Design the contact that takes the 4 mm pin of a solar lead and passes its current to a busbar, inside a plastic nose. Zero is the busbar's front face; plus is toward the lead.

- Busbar: 1.5 mm thick with a 3.1 mm hole. Behind it there is 2.5 mm of free height.
- The contact goes in from behind, through a 9 mm hole in the housing floor.
- The nose's bore narrows to 5.4 mm and ends at 41.9 mm.
- The pin's tip reaches 34.5 mm.
- A spring band, 8.5 mm long and 4.55 mm across, makes the touch. It must stay in place as pins come and go.
- Current 10 A; axial force up to 50 N.
- -40 to +90 °C, outdoors.
- No soldering is available.
- Needed: 400,000 a year.

Without solder, the joint to the busbar is a rivet. That asks for a ductile metal, and 400,000 a year suits cold heading, so the contact is headed from C260 brass wire and tinned.

A collar 8.5 mm across and 3 mm long bears on the busbar and stands on the anvil while the tail is struck. The tail fills the 3.1 mm hole and forms a head 4.5 mm across and 1.5 mm high. The collar also fits the 9 mm floor hole, which centres the contact's root.

The barrel is 5.3 mm outside, 0.05 mm a side inside the end of the nose, and ends at 41.5 mm, so 0.4 mm of play remains. The band sits in a 4.55 mm bore between a step and the lip rolled in after it. There the wall has 5.8 mm², or 1.7 A/mm². A 1.5 mm cross hole near the bottom of the blind bore lets the plating bath flow through.

The model, in build123d:

```python
"""Outer sleeve contact."""

from build123d import *

EDGE = 0.3
LOBE_L = 13
CHAMBER_L = 3
SHOULDER = 13
NOSE_L = 22.5
ENTRY_L = 3.6
TIP = SHOULDER + NOSE_L
BAR_T = 1.5
CONTACT_COLLAR_D, CONTACT_COLLAR_L = 8.5, 3
OUTER_HOLE, OUTER_HEAD_D, OUTER_HEAD_H = 3.1, 4.5, 1.5
SLEEVE_D, SLEEVE_BORE, SLEEVE_DEPTH, END_PLAY = 5.3, 4.15, 12, 0.4
LIP_L, FLOOR_CONE, DRAIN_D = 0.5, 0.6, 1.5
SLEEVE_L = LOBE_L + TIP - ENTRY_L - END_PLAY - CHAMBER_L
DRAIN_AT = SLEEVE_L - SLEEVE_DEPTH + 1
BAND_D = 4.55
BAND_L = 8.5
BAND_PLAY = 0.2
BAND_AT = SLEEVE_L - LIP_L - BAND_PLAY - BAND_L


def turned(*corners):
    """A round solid about Z through corners (diameter, z), or (diameter, z, blend radius)."""
    with BuildPart() as solid:
        with BuildSketch(Plane.XZ) as half:
            Polygon((0, corners[0][1]), *[(d / 2, z) for d, z, *_ in corners if d], (0, corners[-1][1]), align=None)
            for d, z, radius in (corner for corner in corners if len(corner) == 3):
                fillet(half.vertices().sort_by_distance((d / 2, z))[0], radius)
        revolve(axis=Axis.Z)
    return solid.part


def sleeve(lip_bore):
    """The corners of a contact from its collar to the mouth, and back down its bore."""
    lip, floor = SLEEVE_L - LIP_L, SLEEVE_L - SLEEVE_DEPTH
    return [(CONTACT_COLLAR_D, 0), (CONTACT_COLLAR_D, CONTACT_COLLAR_L - EDGE), (CONTACT_COLLAR_D - 2 * EDGE, CONTACT_COLLAR_L),
            (SLEEVE_D + 2 * EDGE, CONTACT_COLLAR_L), (SLEEVE_D, CONTACT_COLLAR_L + EDGE), (SLEEVE_D, lip),
            (lip_bore + SLEEVE_D - BAND_D, SLEEVE_L), (lip_bore, SLEEVE_L), (BAND_D, lip), (BAND_D, BAND_AT),
            (SLEEVE_BORE, BAND_AT), (SLEEVE_BORE, floor), (0, floor - FLOOR_CONE)]


def rivet(hole, head_d, head_h):
    """The corners of a shank as riveted: it has swollen to fill the busbar's hole, and is headed behind it."""
    return [(head_d, -BAR_T - head_h, head_h / 2), (head_d, -BAR_T), (hole, -BAR_T), (hole, 0)]


tail = rivet(OUTER_HOLE, OUTER_HEAD_D, OUTER_HEAD_H)
lip_bore = SLEEVE_BORE

with BuildPart() as rod:
    add(turned(*tail, *sleeve(lip_bore)))
    with Locations(Plane.XZ * Pos(0, DRAIN_AT)):
        Hole(DRAIN_D / 2)

result = rod.part
```
